A jack is lowered by twisting its handle, which turns a valve some distance ahead. This rod carries the twist between two universal joints.

- The joints' centres are 358.3 mm apart. Each joint's hub has a 12 mm round bore, open to the rod from 14 to 28 mm from its centre.
- The rear hub is cross-drilled for a 5 mm spring pin, 21 mm from its centre. The front hub has two M8 set screws.
- On assembly the valve is shut and the handle squared. The rod must then be fixed at whatever angle results.
- It passes loosely through a 13.5 mm guide hole, between two 12 mm bore collars whose place is set on assembly.
- Torque: up to 30 N m either way.
- Water and salt splash from the floor.
- One per jack, 600 a year.

The joints fix the diameter at 12 mm, so strength has to come from the steel. In the plain rod 30 N m makes 88 MPa of shear. At the cross hole for the 5 mm pin it rises to about 137 MPa, just where mild steel S235 yields. I use bright 42CrMo4 bar, which leaves a wide margin.

The rod is 330.3 mm long and fills 14 mm of each hub. It has one feature, the 5 mm hole 7 mm from its rear end, where the pin gives a positive drive.

The front end stays plain and round on purpose. The set screws can grip it at any angle, so the valve can be shut and the handle squared before they are tightened. A plain middle also lets the collars slide to their place. The bar is sawn, drilled and zinc plated against the salt.

CAD program (CadQuery, mm):

```python
"""Release rod."""

import cadquery as cq

JOINT_BORE = 12
JOINT_SEAT = 14
JOINT_PIN = 21
JOINT_PIN_D = 5
JOINT_SPAN = 358.3

rod = (
    cq.Workplane("XY", origin=(0, 0, JOINT_SEAT))
    .circle(JOINT_BORE / 2)
    .extrude(JOINT_SPAN - 2 * JOINT_SEAT)
)

pin_hole = (
    cq.Workplane("XZ", origin=(0, 0, JOINT_PIN))
    .circle(JOINT_PIN_D / 2)
    .extrude(JOINT_BORE, both=True)
)

result = rod.cut(pin_hole)
```
